- Closes the back of a right-angle gearbox and supports the inner end of its output shaft.
- Datum: the seam with the gear housing; outward is positive.
- Housing: 75 mm bore, 18.5 deep; ten M5 threads, 10.7 deep, on an 83 mm circle; faced to 95 mm.
- Taper bearing cup, 47 mm across and 11.5 wide: its back is at 5.0, and a shim of about 0.5 goes behind it to set the preload.
- The shaft's end turns at 5.0.
- Load on the cup: 3.7 kN radial and about 3 kN outward.
- Oil inside, water jets outside, about 60 K of warming.
- Room: 27 mm outward from the seam. Yearly need 2,000.

The cup must sit true to the housing's bore, or the gear mesh shifts. Spigot and bearing seat are therefore turned in one chucking, from 6061 bar, which needs no die.

The spigot is 74.97 mm and 8 long, with an O-ring groove in it. The seat is 46.95 mm, 0.05 tight on the cup, because the aluminium loosens by about 0.03 when warm. Its floor is at 5.5, which leaves the 0.5 for the shim. A 39 mm recess, 1 mm deeper, keeps the turning shaft end 1.5 mm away and still leaves a ledge for the shim.

Outside, the cover is slightly domed, to 10.5 mm at the centre, so about 4 mm of metal stands behind the recess. The rim is 93 mm across and 6.7 thick. Ten screws share the 3 kN, 300 N each.

CAD program (build123d, mm):

```python
"""Gear cover."""

import math
from collections import namedtuple
from build123d import *

PITCH = {2.5: 0.45, 3: 0.5, 4: 0.7, 5: 0.8, 6: 1, 8: 1.25, 10: 1, 12: 1.75}  # metric coarse, but M10 is a fine thread
Holes = namedtuple("Holes", "name face at d depth tapped through head sink", defaults=(False, False, None, None))
Via = namedtuple("Via", "d z")


def circle_of(diameter, count, first=0):
    turns = [math.radians(first + 360 * k / count) for k in range(count)]
    return [(diameter / 2 * math.cos(a), diameter / 2 * math.sin(a)) for a in turns]


def from_above(z):
    return Plane.XY.offset(z)


SEAT_PLAY = 0.03
GROOVE_WIDE = 2
GROOVE_DEEP = 1.2
CUP_FIT = -0.05
Taper = namedtuple("Taper", "bore od wide inner outer corner roller count angle lean apex middle")
OUTPUT_BEARING = Taper(25, 47, 15, 15, 11.5, 0.6, 5.2, 19, 15.996, 13.995, -65.17, 74.429)  # 32005
SHIM = 0.5
OUTPUT_CUP_SEAT = OUTPUT_BEARING.od + CUP_FIT
COVER_Y = 37.5
COVER_SEAT = 75
COVER_SCREWS = circle_of(83, 10)
COVER_RIM, COVER_CROWN = 6.7, 10.5
WHEEL_BACK = -27.5
COVER_FLOOR = -WHEEL_BACK + OUTPUT_BEARING.wide + SHIM - COVER_Y
COVER_OUT = [(COVER_SEAT - SEAT_PLAY, -8, 0.6), (COVER_SEAT - SEAT_PLAY, 0), (93, 0, 0.3), (93, COVER_RIM, 0.6), (71, COVER_RIM), Via(64, 8.6), (54, 9.7), Via(27, 10.3), (0, COVER_CROWN)]
COVER_IN = [(OUTPUT_CUP_SEAT, -8, 0.5), (OUTPUT_CUP_SEAT, COVER_FLOOR), (39, COVER_FLOOR), (39, COVER_FLOOR + 1), (0, COVER_FLOOR + 1)]
COVER_GROOVE = (COVER_SEAT - 2 * GROOVE_DEEP, -5, GROOVE_WIDE)
COVER_HOLES = Holes("cover screws", from_above(COVER_RIM), COVER_SCREWS, 5.5, COVER_RIM, through=True)


def contour(corners):
    """Corners (diameter, z) or (diameter, z, chamfer) of a closed turned section, as points (diameter, z)."""
    points = []
    for k, (d, z, *size) in enumerate(corners):
        for near in (corners[k - 1], corners[(k + 1) % len(corners)]) if size else ():
            share = size[0] / math.hypot((near[0] - d) / 2, near[1] - z)
            points.append((d + share * (near[0] - d), z + share * (near[1] - z)))
        points += [] if size else [corners[k]]
    return points


def closed(outside, inside=None):
    """The section between an outside and a bore, both listed along z; without a bore the piece is solid."""
    return outside + (inside or [(0, outside[0][1]), (0, outside[-1][1])])[::-1]


def section(outside, inside=None):
    corners = contour(closed(outside, inside))
    points = [(d / 2, z) for d, z in corners + corners[:1]]
    with BuildSketch(Plane.XZ) as sketch:
        with BuildLine():
            for k, corner in enumerate(corners):
                if isinstance(corner, Via):
                    ThreePointArc(points[k - 1:k + 2])
                elif points[k] != points[k + 1] and not isinstance(corners[(k + 1) % len(corners)], Via):
                    Line(points[k:k + 2])
        make_face()
    return sketch.sketch


def groove_section(root, start, wide, deep=2):
    return section([(root + 2 * deep, start), (root + 2 * deep, start + wide)], [(root, start), (root, start + wide)])


def drilled_depth(holes):
    return holes.depth + (2.5 * PITCH[holes.d] if holes.tapped and not holes.through else 0)


def drill(*sets):
    """Cuts sets of holes into the part that is being built."""
    for holes in sets:
        core, deep = holes.d - PITCH[holes.d] if holes.tapped else holes.d, drilled_depth(holes)
        wall = [(0, -deep - (0 if holes.through else 0.3 * core)), (core, -deep), (core, -holes.depth), (holes.d, -holes.depth)]
        if holes.head:
            wall += [(holes.d, -holes.head[1]), (holes.head[0], -holes.head[1]), (holes.head[0], 0)]
        else:
            wall += [(holes.d, (holes.d - holes.sink) / 2), (holes.sink, 0)] if holes.sink else [(holes.d, 0)]
        with BuildPart() as cutter:
            revolve(section(wall), Axis.Z)
        with Locations(*seats(holes, 0)):
            add(cutter.part, mode=Mode.SUBTRACT)


def seats(holes, deep=None):
    """Where the screws of a set of holes bear."""
    deep = (holes.head[1] if holes.head else 0) if deep is None else deep
    return [Location(holes.face) * Pos(x, y, -deep) for x, y in holes.at]


with BuildPart() as cover:
    revolve(section(COVER_OUT, COVER_IN), Axis.Z)
    revolve(groove_section(*COVER_GROOVE), Axis.Z, mode=Mode.SUBTRACT)
    drill(COVER_HOLES)

result = cover.part
```
